- Closes the cable end of a dry electronics housing on an underwater vehicle, at 600 m (6 MPa).
- Housing tube: 240 outside, mouth bored to 212 for a depth of 28, with six M6 threads on a 113 radius in its end face.
- Eight bulkhead sockets with 5/8-18 UNF studs, 20 long, sealed on the outer face. Their plugs are up to 30 in diameter and are pulled by hand.
- Inside, a bracket for the electronics bolts on with two M6, 25 either side of the middle and 37 above it.
- A leak probe of 24 x 12 sticks to the inner face, 92 below the middle.
- Outside, a zinc anode of 40 diameter needs an M6 thread and a seat of bare metal.
- It is opened for service, so the seal must survive refitting.
- 40 a year.

Seal faces decide the process: a turned spigot and grooves come out round and smooth in 6061-T6, and anodising protects them from the sea.

The spigot is 211.9 mm across and 26 long, room for two O-rings of 3.53 mm cord. Their grooves are 206.35 at the root, which squeezes the cord by a fifth. The second ring backs up the first if one is nicked in refitting.

With a 14 mm flange the disc is 40 mm thick. At 6 MPa its middle sees about 52 MPa. Even doubled at a hole, that stays well under the yield of 276. The pressure pushes the cap shut, so six M6 screws are enough.

The sockets sit at 69 and 29 mm from the two centre lines, mirrored. The closest are 57 mm apart, which leaves 27 mm for fingers between plugs. The anode's thread lies 30 mm below the middle. Its seat is masked from the anodising, which would insulate the zinc from the cap. So are the seats of the six screws, which join the tube to the same anode. All M6 threads are blind, so none can leak.

CAD program (FreeCAD, mm):

```python
"""Connector cap. It seats on the tube's end face at z = 0; z points out of the housing, and y is up."""

import math
import FreeCAD as App
import Part
from FreeCAD import Vector

HOUSING_D = 240
SEAL_BORE, CAP_T, CAP_SPIGOT, CAP_BOLT_R = 212, 14, 26, 113
CAP_GROOVE_D, CAP_GROOVE_W, CAP_GROOVES = 206.35, 4.7, (8, 17)  # for O-rings of 3.53 cord, squeezed by a fifth
A, B = 69, 29  # eight sockets, at (A, B) and its mirror images
SOCKET_THREAD = (15.875, 1.411)
CAP_ANODE_Z = -30
RACK_T = 12
RACK_BOLT_X = 25
RACK_BOLT_Z = 31
EDGE, PLAY = 1, 0.05  # broken edge; clearance of a sliding or bonded seat
PITCH = {4: 0.7, 5: 0.8, 6: 1, 8: 1.25, 10: 1.5, 12: 1.75, 16: 2}
CLEARANCE = {4: 4.5, 5: 5.5, 6: 6.6, 8: 9, 10: 11, 12: 13.5, 16: 17, 30: 31}
M6_THREAD = 14
UP, DOWN = Vector(0, 0, 1), Vector(0, 0, -1)
SIDES = (1, -1)  # port, starboard


def polar(r, angles):
    return [(r * math.cos(math.radians(a)), r * math.sin(math.radians(a))) for a in angles]


def evenly(count, start=0):
    return [start + 360 * k / count for k in range(count)]


CAP_BOLTS = polar(CAP_BOLT_R, evenly(6))
SOCKETS = [(sx * a, sz * b) for a, b in ((A, B), (B, A)) for sx in SIDES for sz in SIDES]
RACK_BOLTS = [Vector(side * RACK_BOLT_X, RACK_T / 2 + RACK_BOLT_Z, -CAP_SPIGOT) for side in SIDES]
CAP_ANODE = Vector(0, CAP_ANODE_Z, CAP_T)


def holes(places, d):
    """Drills right through the cap."""
    return [Part.makeCylinder(d / 2, CAP_SPIGOT + CAP_T + 2, Vector(x, y, -CAP_SPIGOT - 1)) for x, y in places]


def blind_threads(places, d, depth, into):
    """Tapped to depth, and drilled three pitches further."""
    tools = []
    for place in places:
        tools.append(Part.makeCylinder(d / 2, depth + 1, place - into, into))
        tools.append(Part.makeCylinder((d - PITCH[d]) / 2, depth + 3 * PITCH[d], place, into))
    return tools


def groove(z, root_d, width):
    """A groove round a shaft, with its middle at z."""
    base = Vector(0, 0, z - width / 2)
    return Part.makeCylinder(root_d / 2 + 10, width, base).cut(Part.makeCylinder(root_d / 2, width, base))


def end_cap():
    spigot_r, flange_r = SEAL_BORE / 2 - PLAY, HOUSING_D / 2
    section = [
        (0, -CAP_SPIGOT),
        (spigot_r - EDGE, -CAP_SPIGOT),
        (spigot_r, -CAP_SPIGOT + EDGE),
        (spigot_r, 0),
        (flange_r - EDGE, 0),
        (flange_r, EDGE),
        (flange_r, CAP_T - EDGE),
        (flange_r - EDGE, CAP_T),
        (0, CAP_T),
    ]
    outline = Part.makePolygon([Vector(r, 0, z) for r, z in section + section[:1]])
    cap = Part.Face(outline).revolve(Vector(0, 0, 0), UP, 360)
    for z in CAP_GROOVES:
        cap = cap.cut(groove(-z, CAP_GROOVE_D, CAP_GROOVE_W))
    return cap.cut(holes(CAP_BOLTS, CLEARANCE[6]))


cap = end_cap()
cap = cap.cut(holes(SOCKETS, SOCKET_THREAD[0]))
for tool in blind_threads(RACK_BOLTS, 6, M6_THREAD, UP) + blind_threads([CAP_ANODE], 6, M6_THREAD, DOWN):
    cap = cap.cut(tool)

result = cap
Part.show(result)
```
